A spraying drone carries 10 litres of farm chemicals in this tank, hung under its body. Datum: the drone's upright centre line, at the height of the tank's top face; x to the right as seen from the front, y rearward.

- Six weld-on bosses, 24 mm foot and 10 mm spigot, sit on top at (±50, −127) and (±116, ±80).
- Below, a weld-on outlet, 28 mm foot and 16 mm spigot, at (23, −80).
- A weld-on filler neck, 45 mm foot and 38 mm spigot, leans 20° forward. The body above ends at y −156; the cap must be reached in front of it.
- Room: x ±149, y −220 to 230, 150 mm down and 20 mm up, but only 4 mm up at y ±88 to ±112, where the landing gear's two arches cross. Folded arms pass 205 mm from the centre, at 60° and 120° from x, in front as well as behind.
- Full thrust doubles the liquid's weight, to 196 N.
- It should drain nearly dry.
- 150 a year.

Polyethylene resists the chemicals and welds well to the fittings. At 150 a year a blow mould would not pay, so the tank is rotomoulded with a 3 mm wall and its openings are cut afterwards.

The main body is 286 mm wide and 136 mm deep, and the whole tank holds 10.5 litres to the brim. Its rear corners are cut off 198 mm from the centre for the folded arms. A nose in front carries the filler spout, whose mouth is centred at y −176.5, ahead of the body.

The floor falls to a sump 100 mm wide, 11 mm lower, where the outlet sits. Six shallow round grooves, 5 mm deep, stiffen the top between the bosses. They stop about 20 mm short of the centre line, so air can travel along the middle to the filler. The bosses cannot share the 196 N evenly, as the liquid's middle lies near y 15 and theirs at y −42: the two rear ones carry about 60 N each, and the other four share the rest. All stand near a wall, where the top bends least.

The feet of the two front bosses reach y −139, but the body's flat top ends at y −133, so the front of each foot sits on the nose. The nose's top therefore lies only 0.1 mm below the body's, which is less than the weld melts away. At 1 mm lower, the front of each foot would stand up to 1 mm off its seat.

The model, in FreeCAD:

```python
"""Tank."""

import FreeCAD as App
import Part
from FreeCAD import Vector

TANK_ROWS = [(370, 143, -148, 212), (270, 131, -142, 206), (245, 110, -106, 150), (234, 50, -100, -60)]  # 10.5 litres to the brim
TANK_ARM_R = 198  # the rear corners clear the folded arms
TANK_RIBS, TANK_RIB_R, TANK_RIB_DEPTH, TANK_RIB_FROM = (-40, 40, 125), 16, 5, 32  # grooves stiffen the top, and leave the air a way along its middle
NOSE_SIDE = [(-178, -0.1), (-172, -84), (-132, -114), (-100, -114), (-100, -0.1)]  # front and depth below the top; 0.1 keeps its face apart from the body's, and the front bosses' welds melt that away
NOSE_PLAN = [(54, -178), (86, -125), (86, -100)]  # half width and front
TANK_TOP, TANK_SUMP, TANK_WALL, TANK_R = TANK_ROWS[0][0], TANK_ROWS[-1][0], 3, 14
NECK_TOP = (0, -182, 385)
NECK_LEAN = 20
NECK_D = 45
NECK_H = 16
SPOUT_L, SPOUT_HOLE = 59, 38
HANGERS = [(s * x, y) for s in (-1, 1) for x, y in ((50, -127), (116, -80), (116, 80))]  # each close to a wall
BOSS_HOLE = 10
OUTLET_AT = (23, -80)
OUTLET_HOLE = 16
X = Vector(1, 0, 0)
Z = Vector(0, 0, 1)


def bore(d, depth, point, direction):
    """A flat-bottomed hole from a point into the wall."""
    return Part.makeCylinder(d / 2, depth, point, direction)


def outline(points):
    return Part.makePolygon(points + points[:1])


def shrink(solid, inset):
    return Part.makeSolid(solid.makeOffsetShape(-inset, 1e-4, inter=True, join=2))


def tank_hull(inset):
    def plan(z, points):
        return outline([Vector(x, y, z - TANK_TOP) for x, y in points])

    rib_r = TANK_RIB_R + inset
    rib_end = Vector(TANK_RIB_FROM, 0, TANK_RIB_R - TANK_RIB_DEPTH)
    groove = Part.makeCylinder(rib_r, 150, rib_end, X).fuse(Part.makeSphere(rib_r, rib_end, X, -90, 0, 360))
    grooves = [g.translated(Vector(0, y, 0)) for y in TANK_RIBS for g in (groove, groove.mirror(Vector(), X))]

    main = Part.makeLoft([plan(z, [(-w, front), (w, front), (w, rear), (-w, rear)]) for z, w, front, rear in TANK_ROWS], True, True)
    arm = Part.makeBox(100, 300, 300, Vector(TANK_ARM_R, -150, -150))
    main = main.cut([arm.rotated(Vector(), Z, angle) for angle in (60, 120)]).Solids[0]
    if inset:
        main = shrink(main, inset)
    main = main.makeFillet(TANK_R - inset, main.Edges)
    main = main.cut(grooves)

    side = Part.Face(outline([Vector(-100, y, z) for y, z in NOSE_SIDE])).extrude(X * 200)
    nose_plan = NOSE_PLAN + [(-x, y) for x, y in reversed(NOSE_PLAN)]
    nose = side.common(Part.Face(outline([Vector(x, y, -150) for x, y in nose_plan])).extrude(Z * 150)).Solids[0]
    if inset:
        nose = shrink(nose, inset)
    nose = nose.makeFillet(TANK_R - 4 - inset, [e for e in nose.Edges if e.CenterOfMass.y < -126])

    neck = Part.makeCylinder(NECK_D / 2 - inset, SPOUT_L - 2 * inset, Vector(0, 0, inset - SPOUT_L))
    neck = neck.makeFillet(TANK_R - inset, [min(neck.Edges, key=lambda e: e.CenterOfMass.z)])
    neck = neck.transformed(SPOUT.toMatrix())

    return main.fuse([nose, neck]).removeSplitter()


NECK = App.Placement(Vector(*NECK_TOP) - Z * TANK_TOP, App.Rotation(X, NECK_LEAN))
SPOUT = NECK * App.Placement(Vector(0, 0, -NECK_H), App.Rotation())

tank = tank_hull(0).cut(tank_hull(TANK_WALL))
bores = [bore(SPOUT_HOLE, TANK_WALL + 0.5, SPOUT.Base, SPOUT.Rotation.multVec(Z * -1))]
bores += [bore(BOSS_HOLE, 2 * TANK_WALL, Vector(x, y, 0), Z * -1) for x, y in HANGERS]
bores.append(bore(OUTLET_HOLE, 2 * TANK_WALL, Vector(*OUTLET_AT, TANK_SUMP - TANK_TOP), Z))
tank = tank.cut(bores).removeSplitter()

result = tank
Part.show(result)
```
